This is the main upright web of a drone's centre wing, 100 a year. Datum: x from the middle, z from the wing's chord line.

- It stands between two bonded skins, about 60 mm apart here, with mid-height at z 15.
- End ribs face it at x ±617.7.
- Ribs cross it at x ±75 (6 mm thick), ±122.1 (3 mm), ±340 (3 mm) and ±578 (12 mm). They drop on from above and are already slotted from below to mid-height.
- Square carbon bars along its rear face, under each skin, take the bending. This piece takes the shear.
- On each side of the middle, seven leads up to 5.5 mm thick cross it between x 6 and 48, near z −1.5.

Worst load: two lift rotors push up with 400 N together at each x ±578 rib. It sits inside a closed wing.

With the carbon bars taking the bending, what remains is a thin shear web. Plywood 3 mm thick, laser cut to the height between the skins with a small allowance for glue, does this cheaply.

The web is one piece, 1,235 mm long, so no joint falls between the two rotor loads.

Each rib gets a slot from the top edge to mid-height, 0.2 mm wider than the rib. These slots are the weakest places, with 30 mm of web left: 400 / (3 × 30) = 4.4 MPa on average, even if nothing else helps.

The leads pass through two windows, 49.5 × 14 mm with 5 mm corners, one each side of the middle. They lie low, where the leads run, and stop below the level of the rib slots. About 46 mm of the height stays there, more than at a slot. A 5 mm bridge on the centre line parts them.

The model, in build123d:

```python
"""Centre spar, drawn lying flat: the piece's y is the brief's z, from the chord line, and its z points forward from mid-thickness.
SPAR_Y and the y that functions take run aft from the wing's leading edge."""

import math
from functools import cache
from build123d import *

WALL = 1.2
SEAM = 0.085  # half the bond line between two skins
BOND = 0.14  # bond line round ribs and formers
GAP = 0.6  # round hatches and between parts that come apart
PLY = 3
PLY_MID = 6
PLY_BLOCK = 12
CHORD, THICK, CAMBER, STRAIGHT_AFT = 415, 0.15, 0.04, 0.76
JOINT_X = 624
BEND_X = 1690
BEND_LEAD, BEND_CHORD = 73, 302  # leading edge's set-back and the chord where the tip begins
NOTCH_X = 120.6
SPAR_Y = 145
ROOT_RIB_X, MID_RIB_X, BOOM_RIB_X, WING_BOLT_X = NOTCH_X + PLY / 2, 340, 578, 75
END_RIB_X = JOINT_X - GAP / 2 - PLY_MID / 2
SPAR_WAY = (2.5, 52, -7, 7)  # x and y of the windows in the main spar for the leads
Z = Vector(0, 0, 1)
CUT = Mode.SUBTRACT


def curve(points):
    return Edge.make_spline([Vector(p) for p in points], parameters=list(range(len(points))))


def outline(*runs):
    """A closed wire: each run of points is a spline, and straight lines join the runs."""
    edges = []
    for run, following in zip(runs, runs[1:] + runs[:1]):
        if len(run) > 1:
            edges.append(curve(run))
        if (Vector(run[-1]) - Vector(following[0])).length > 1e-6:
            edges.append(Edge.make_line(run[-1], following[0]))
    return Wire(edges)


def rounded(corners):
    """A face through corners (u, v) or (u, v, radius)."""
    face = Face(Wire.make_polygon([c[:2] for c in corners]))
    for c in corners:
        if len(c) > 2:
            face = face.fillet_2d(c[2], [face.vertices().sort_by_distance(c[:2])[0]])
    return face if face.normal_at().Z > 0 else -face


def window(u0, u1, v0, v1, r):
    return [(u0, v0, r), (u1, v0, r), (u1, v1, r), (u0, v1, r)]


def rod(d, at, way, length, mode=Mode.ADD):
    add(Plane(Vector(at), z_dir=way).location * Rot(0, 0, 37) * Solid.make_cylinder(d / 2, length), mode=mode)


def drill(holes):
    """Holes (mouth, direction, diameter, depth)."""
    for at, way, d, depth in holes:
        rod(d, at, way, depth, CUT)


def finished(builder, holes=(), cuts=()):
    """The piece, with its drilled holes and trimmed outlines listed on it; here both lists are empty."""
    piece = builder.part
    piece.holes, piece.cuts = list(holes), list(cuts)
    return piece


def foil(s, thick, camber, side):
    """Height of the upper (1) or lower (-1) face at a share s of the chord: a four-digit section that runs straight to its trailing edge."""
    def naca(s):
        mean = camber * (s * (0.8 - s) / 0.16 if s < 0.4 else (0.2 + 0.8 * s - s * s) / 0.36)
        return mean + side * 5 * thick * (0.2969 * math.sqrt(s) - 0.126 * s - 0.3516 * s ** 2 + 0.2843 * s ** 3 - 0.1036 * s ** 4)
    slope = (naca(STRAIGHT_AFT + 0.001) - naca(STRAIGHT_AFT)) / 0.001
    return naca(min(s, STRAIGHT_AFT)) + slope * max(s - STRAIGHT_AFT, 0) - s * (naca(STRAIGHT_AFT) + slope * (1 - STRAIGHT_AFT))


def wing_station(x):
    """Leading edge, chord, thickness and camber of the room between the wing's skins."""
    t = max(x - JOINT_X, 0) / (BEND_X - JOINT_X)
    return BEND_LEAD * t + WALL, CHORD + (BEND_CHORD - CHORD) * t - 2 * WALL, THICK, CAMBER


def height(station, y, side):
    """Inner face of a skin at y."""
    lead, chord, thick, camber = station
    return chord * foil(min(max((y - lead) / chord, 0), 1), thick, camber, side) + side * SEAM


def plate(face, thick, cuts=(), holes=()):
    with BuildPart() as part:
        extrude(face, thick / 2, both=True, dir=Z)
        for cut in cuts:
            extrude(cut, thick, both=True, mode=CUT)
        blank = part.faces().sort_by(Axis.Z)[-1]
        drill(holes)
    part.part.blank = blank
    return finished(part, holes)


def slot(u, width, v0, v1):
    return rounded([(u - width / 2, v0), (u + width / 2, v0), (u + width / 2, v1), (u - width / 2, v1)])


def middle(station, y):
    return (height(station, y, 1) + height(station, y, -1)) / 2


def spar_face(station, stations, thick):
    """A web between the skins, through (u, x, y) stations."""
    edge = lambda side: [(u, side * (min(side * height(station(x), y + d, side) for d in (-thick / 2, thick / 2)) - BOND + 0.03)) for u, x, y in stations]
    return Face(outline(edge(1), edge(-1)[::-1]))


def rib_slots(station, y, ribs):
    return [slot(x, thick + 0.2, middle(station(abs(x)), y) - 0.1, 80) for x, thick in ribs]


CENTRE = wing_station(0)
CENTRE_RIBS = [(k * x, t) for k in (-1, 1) for x, t in ((ROOT_RIB_X, PLY), (MID_RIB_X, PLY), (BOOM_RIB_X, PLY_BLOCK))]
HANGER_RIBS = [(k * WING_BOLT_X, PLY_MID) for k in (-1, 1)]


def centre_spar(y, ribs, cuts=()):
    end = END_RIB_X - PLY_MID / 2 - 0.1
    face = spar_face(lambda x: CENTRE, [(x, x, y) for x in (-end, end)], PLY)
    return plate(face, PLY, [*rib_slots(lambda x: CENTRE, y, ribs), *cuts])


@cache
def make_centre_spar():
    ways = [rounded(window(*sorted(k * x for x in SPAR_WAY[:2]), *SPAR_WAY[2:], 5)) for k in (-1, 1)]
    return centre_spar(SPAR_Y, CENTRE_RIBS + HANGER_RIBS, ways)


result = make_centre_spar()
```
